This piece selects the flow path in a hand-turned three-way valve for strong acids. Heights are from the port axes.

It turns in a reamed PFA bore, 10 mm, between flat rims at +6.5 and −6.5; the barrel is 15.8 mm across there. Ports of 3.3 mm open into the bore at 0°, 180° and 270°. It must join any two or all three, and seal 3.45 bar at 65 °C. No rubber, metal or filler.

A 6 mm ground rod, the handle, crosses it at +16.2 and applies up to 0.6 N·m. The user may also pull up with 50 N. A snap ring retains it from below: 8.5 mm inside, its bead 1.2 mm high with the lower face at −9.2. The ring can spread to 10 mm.

The user reads the path from above, with no print or label. Stay between −13 and +27. Quantity: 5,000 yearly.

It must seal against acid by its fit and still turn by hand, which calls for unfilled PTFE with its low friction. PTFE cannot be injection moulded, so the plug is turned from rod, then cross-drilled and engraved.

The sealing cylinder is 10.1 mm, 0.1 mm over the bore, with a 0.5 mm lead-in. A 3.2 mm T passage gives all four paths; halfway it leaves 0.6 mm of land to each port, where 4 mm would leave only 0.2 mm.

The 14.4 mm head rests on the upper rim and gives the rod a long seat, bored 5.9 mm. The through passage runs along the rod, and a T engraved 0.3 mm deep shows the openings.

The tail has an 8.3 mm groove, 1.6 mm wide, for the ring's bead. The lip below it is 9.9 mm, so it passes the bore and still gives the ring 0.7 mm a side. Its cone starts at 8.4 mm and spreads the ring; its square back holds it.

CAD program (OpenSCAD, mm):

```openscad
// Plug. Origin at the middle of the T passage.

$fn = 96;

TIGHT = 0.1;  // on the diameter, plug in barrel and handle in head
ORIFICE_D = 3.2;
BARREL_H = 13;
BORE_D = 10;
HEAD_D = 14.4;
HEAD_H = 17.3;
HEAD_R = 2.5;
MARK_L = 5;
MARK_W = 1;
MARK_DEPTH = 0.3;
GROOVE_D = 8.3;
GROOVE_W = 1.6;
LIP_D = 9.9;
LIP_H = 2;
TIP_D = 8.4;
LIP_LEAD = 1.1;
SEAL_LEAD = 0.5;
HANDLE_D = 6;
HANDLE_Z = 16.2;
RING_H = 3.8;
END_PLAY = 0.2;
BEAD_H = 1.2;
RIM_Z = BARREL_H / 2;
RING_Z = LIP_H + BEAD_H / 2;
PORT_Z = RING_Z + RING_H / 2 + END_PLAY + RIM_Z;
TOP_Z = RIM_Z + HEAD_H;
SEAT_D = HANDLE_D - TIGHT;

seal_r = (BORE_D + TIGHT) / 2;
lip_z = LIP_H - PORT_Z;
groove_z = lip_z + GROOVE_W;
eps = 0.01;

module body() {
    rotate_extrude()
        polygon(concat(
            [
                [0, -PORT_Z],
                [TIP_D / 2, -PORT_Z],
                [LIP_D / 2, LIP_LEAD - PORT_Z],
                [LIP_D / 2, lip_z],
                [GROOVE_D / 2, lip_z],
                [GROOVE_D / 2, groove_z],
                [LIP_D / 2, groove_z],
                [seal_r, groove_z + SEAL_LEAD],
                [seal_r, RIM_Z],
                [HEAD_D / 2, RIM_Z]
            ],
            // Rounded top edge of the head
            [for (a = [0 : 3.75 : 90])
                [HEAD_D / 2 - HEAD_R + HEAD_R * cos(a),
                 TOP_Z - HEAD_R + HEAD_R * sin(a)]],
            [[0, TOP_Z]]
        ));
}

module slot(from, to, width) {
    hull() {
        translate(from) circle(d = width);
        translate(to) circle(d = width);
    }
}

difference() {
    body();

    // Handle seat, and the T passage with its through hole along the handle
    rotate([0, 90, 0])
        cylinder(d = ORIFICE_D, h = 2 * HEAD_D, center = true);
    translate([0, 0, HANDLE_Z])
        rotate([0, 90, 0])
            cylinder(d = SEAT_D, h = 2 * HEAD_D, center = true);
    rotate([90, 0, 0])
        cylinder(d = ORIFICE_D, h = BORE_D);

    // Flow mark: its three ends point where the passage opens
    translate([0, 0, TOP_Z - MARK_DEPTH])
        linear_extrude(MARK_DEPTH + eps) {
            slot([-MARK_L / 2, 0], [MARK_L / 2, 0], MARK_W);
            slot([0, 0], [0, -MARK_L / 2], MARK_W);
        }
}
```
